A roller washer for solar modules needs an end plate that carries the free ends of both brushes and one lifting handle. Sizes are from the machine's middle (x) and the unloaded bristle tips (z).

- Hood: inside face flat at z 213.5 as far as x ±100, then falling at 31° to its edges at x ±216.6.
- Frame: M8 screws at (±100, 187.5).
- Hood cleats: M5 screws at (±77, 201.5) and (±189.8, 145.5).
- Rollers: axes at (±182, 70). A Ø20 collar passes through, and a rubber lip wipes the inner face at 14.1 mm radius.
- Roller bearings: two Ø7 holes 53 apart for M6, in ears of 7 mm radius. They may be turned to any angle.
- Handle: two M6 at 132 pitch, z 181.
- Loads: 60 N at each bearing, 140 N at the handle.
- The bristles sink up to 15; keep 20 clear of the glass.
- Wet, outdoors.

All the interfaces lie in one plane, so a flat blank of 3 mm 5052 does the job: laser-cut in one go, with no bends. The outline follows the hood with a 0.3 mm gap and is 432 wide. Its lower edge at z 36 leaves 21 mm over the glass with the bristles fully sunk.

With the bearings set level, their ears would reach x 215.5, half a millimetre from the edge. Tilted by 35°, they end 5.3 mm inside it.

The shaft holes are Ø22, one millimetre clear of the collar all round. The bearing's own holes have 0.5 of play on the bolts, so I make the plate's bolt holes a close 6.2. The collar then stands within 0.6 of the hole's middle, and the rubber lip runs at least 14.1 - 11 - 0.6 = 2.5 mm from the cut edge.

CAD program (build123d, mm):

```python
"""Far plate, drawn flat: y here is the height z above the unloaded bristle tips, and the thickness runs inward from the outer face at z = 0."""

import math
from build123d import *

WIDTH, LENGTH = 432, 1210
HOOD_Z, HOOD_T, HOOD_BEND_R = 215, 1.5, 4
FOLD_X = 100
FLANK_ANGLE = 31
ROOF_Z = HOOD_Z - HOOD_T
PLATE_Z, PLATE_R, SHOULDER_R, PLATE_GAP = 36, 32, 2, 0.3
FAR_T = 3
FAR_Y = LENGTH - FAR_T
HANDLE_Z = 181
HANDLE_PITCH = 132
CLEAR = {4: 4.5, 5: 5.5, 6: 6.6, 8: 9}
TOP_SCREW_X = 77
EYE_ALONG = 112
CLEAT_PLATE = 12
RAIL = 25
RAIL_X = 100
RAIL_TOP = 200
PLUG_Z = RAIL_TOP - RAIL / 2
ROLLER_X = 182
BRUSH_D = 140
ROLLER_Z = BRUSH_D / 2
COLLAR_D = 20
SHAFT_HOLE, FLANGE_BOLT_HOLE = COLLAR_D + 2, 6.2  # the widest hole that a V-ring VA-20 takes; close bolt holes keep the collar within 0.6 of its middle
FLANGE_PITCH = 53
FLANGE_TILT = 35
Z = Vector(0, 0, 1)
SIDES = (1, -1)


def polar(radius, angle):
    return radius * math.cos(math.radians(angle)), radius * math.sin(math.radians(angle))


def flank_out(side):
    c, s = polar(1, FLANK_ANGLE)
    return Vector(side * s, 0, c)


def on_flank(side, along, y, below=0):
    """A point so far down the inside of a flank, and so far below it."""
    c, s = polar(along, FLANK_ANGLE)
    return Vector(side * (FOLD_X + c), y, ROOF_Z - s) - flank_out(side) * below


def cleat_seats():
    """For each cleat: its corner between hood and far plate, and the way out through the hood."""
    return [(Vector(s * TOP_SCREW_X, FAR_Y, ROOF_Z), Z) for s in SIDES] + [(on_flank(s, EYE_ALONG, FAR_Y), flank_out(s)) for s in SIDES]


def flange_bolts(x, z, tilt):
    dx, dz = polar(FLANGE_PITCH / 2, tilt)
    return [(x + s * dx, z + s * dz) for s in SIDES]


def fold_at(below):
    """x of the hood's fold, so far below its inside."""
    return FOLD_X - below * math.tan(math.radians(FLANK_ANGLE / 2))


def plate_outline(gap=PLATE_GAP):
    """The plate's outline, in x and height, with this gap under the hood."""
    fold, top = fold_at(gap), ROOF_Z - gap
    shoulder = top - (WIDTH / 2 - fold) * math.tan(math.radians(FLANK_ANGLE))
    with BuildSketch() as outline:
        Polygon((-WIDTH / 2, PLATE_Z), (WIDTH / 2, PLATE_Z), (WIDTH / 2, shoulder), (fold, top), (-fold, top), (-WIDTH / 2, shoulder), align=None)
        for height, radius in ((PLATE_Z, PLATE_R), (top, HOOD_BEND_R), (shoulder, SHOULDER_R)):
            fillet([v for v in outline.vertices() if abs(v.Y - height) < 1e-6], radius)
    return outline.sketch


def roller_bolts():
    return [p for s in SIDES for p in flange_bolts(s * ROLLER_X, ROLLER_Z, s * FLANGE_TILT)]


with BuildPart() as plate:
    with BuildSketch():
        add(plate_outline())
        with Locations(*[((p - out * CLEAT_PLATE).X, (p - out * CLEAT_PLATE).Z) for p, out in cleat_seats()]):
            Circle(CLEAR[5] / 2, mode=Mode.SUBTRACT)
        with Locations(*[(s * HANDLE_PITCH / 2, HANDLE_Z) for s in SIDES]):
            Circle(CLEAR[6] / 2, mode=Mode.SUBTRACT)
        with Locations(*roller_bolts()):
            Circle(FLANGE_BOLT_HOLE / 2, mode=Mode.SUBTRACT)
        with Locations(*[(s * RAIL_X, PLUG_Z) for s in SIDES]):
            Circle(CLEAR[8] / 2, mode=Mode.SUBTRACT)
        with Locations(*[(s * ROLLER_X, ROLLER_Z) for s in SIDES]):
            Circle(SHAFT_HOLE / 2, mode=Mode.SUBTRACT)
    extrude(amount=FAR_T)

result = plate.part
```
